Several times a week a user parts a vapour pipe from the stainless neck above it by hand, and this part joins the two; 20 are needed a year. From the neck's end upward come a plain nose, 30 mm across and 2.5 mm long, and an M32 x 1.5 thread up to 10 mm; the aluminium pipe below is 20 mm across and ends in a 25 mm collar, 5 mm thick, with an O-ring of 2 mm cord, 20 mm across, in a groove 1.5 mm deep in its top face. The collar must be free to shift 1 mm sideways while the seal holds 1 bar. In use the joint sits in a 51 mm bore, warm, with up to 415 cm³/s of gas flowing past it.

If the nut pressed on the collar, the seal's squeeze would depend on the user's hand and the collar could not shift. So a shoulder inside the nut meets the neck's end, and under that lies a room 27 mm wide and 5.1 mm deep for the collar. The collar keeps 0.1 mm of play in height and 1 mm all round, and the O-ring is squeezed from 2 to 1.6 mm, or 20%. The 4 mm floor has a 22 mm hole.

A hand's 3 N m gives about 3 / (0.2 x 0.032) = 470 N, while 1 bar on the 20 mm seal pushes with 31 N.

The outside is 40 mm across, with six flutes 2 mm deep for the fingers, and leaves 5.5 mm all round for the gas. The nut is turned from 6061, since stainless steel could seize on the neck's thread.

CAD program (build123d, mm):

```python
"""Union nut. It seats on the neck's end, at z = 0, and not on the collar of the pipe (the riser), which can shift under it; the O-ring is then squeezed 20%."""

from types import SimpleNamespace as Sizes
from build123d import *

RISER_D = 20
RISER_COLLAR = Sizes(d=25, h=5, float=1, gap=0.1)
NECK_THREAD = Sizes(d=32, pitch=1.5, length=10, nose_d=30, nose=2.5)
UNION_NUT_BACK = 4
UNION_NUT_DROP = RISER_COLLAR.gap + RISER_COLLAR.h + UNION_NUT_BACK
KNOB_EDGE = 1
GRIP_D = 40
FLUTES, FLUTE_R, FLUTE_DEPTH = 6, 8, 2
UP = (Align.CENTER, Align.CENTER, Align.MIN)


def neck_socket():
    """The room for the threaded end of the neck, which seats on z = 0."""
    t = NECK_THREAD
    with BuildPart() as socket:
        Cylinder((t.d - t.pitch) / 2, t.length, align=UP)
        with Locations((0, 0, t.nose)):
            Cylinder(t.d / 2, t.length - t.nose, align=UP)
    return socket.part


def grip_plan():
    with BuildSketch() as plan:
        Circle(GRIP_D / 2)
        with PolarLocations(GRIP_D / 2 - FLUTE_DEPTH + FLUTE_R, FLUTES):
            Circle(FLUTE_R, mode=Mode.SUBTRACT)
        fillet(plan.vertices(), FLUTE_DEPTH)
    return plan.sketch


def fluted(height):
    with BuildPart() as blank:
        Cylinder(GRIP_D / 2, height, align=UP)
        chamfer(blank.edges().filter_by(GeomType.CIRCLE), KNOB_EDGE)
        extrude(grip_plan(), amount=height, mode=Mode.INTERSECT)
    return blank.part


c, height = RISER_COLLAR, UNION_NUT_DROP + NECK_THREAD.length
with BuildPart() as nut:
    with Locations((0, 0, -UNION_NUT_DROP)):
        add(fluted(height))
    add(neck_socket(), mode=Mode.SUBTRACT)
    CounterBoreHole(RISER_D / 2 + c.float, c.d / 2 + c.float, c.gap + c.h)

result = nut.part
```
